This lid closes a stainless cabinet that holds a boat's computer, down in the hold.

From the cabinet's centre, in mm:
- It lies on a flat metal spacer frame, 440 square outside with 10 corner radii. Inside that frame a soft sponge seal, 392 square and 10 wide, is pressed down 0.9.
- Twelve M5 button-head screws fix it: at the four corners (±210, ±210), and on each side at ±70 along, 210 out.
- It is taken off through a doorway by one person, by hand.
- Salt damp and petrol vapour around it; the cabinet rides on rubber mounts in a slamming boat.
- 24 a year.

The frame underneath supports the edge, and the screws are close together, so a flat sheet is enough: no folded rim, no welding. I use 1.52 mm 316, the cabinet's own metal, which avoids galvanic trouble in salt damp. At 0.44² m² x 1.52 mm it weighs about 2.4 kg, easy for one hand.

The outline matches the frame, 440 mm square with 10 mm corners, so no edge stands out to catch sleeves. The twelve holes are 5.5 mm, which lets the M5 screws find their threads. They all lie outside the seal, so none can leak into the cabinet.

Laser cutting makes outline and holes together; passivating then cleans the cut edges against rust.

The model, in build123d:

```python
"""Cabinet lid."""

from build123d import *

def corners(x, y):
    return [(i * x, j * y) for i in (-1, 1) for j in (-1, 1)]


CLEARANCE = {3: 3.4, 4: 4.5, 5: 5.5, 6: 6.6, 8: 9, 10: 11, 12: 13, 16: 17}
CABINET = 400
CABINET_LID_T = 1.52
CABINET_FLANGE = 20
CABINET_SCREWS = corners(210, 210) + corners(210, 70) + corners(70, 210)


def holes(points, d):
    with BuildSketch() as s:
        with Locations(*points):
            Circle(d / 2)
    return s.sketch


def rounded(width, height, radius):
    with BuildSketch() as s:
        RectangleRounded(width, height, radius)
    return s.sketch


CABINET_OUTLINE = (CABINET + 2 * CABINET_FLANGE, CABINET + 2 * CABINET_FLANGE, 10)
outline = rounded(*CABINET_OUTLINE)
opening = None
screws = CABINET_SCREWS
d = CLEARANCE[5]
thickness = CABINET_LID_T

with BuildPart() as p:
    with BuildSketch():
        add(outline)
        if opening:
            add(opening, mode=Mode.SUBTRACT)
        if screws:
            add(holes(screws, d), mode=Mode.SUBTRACT)
    extrude(amount=thickness)

result = p.part
```
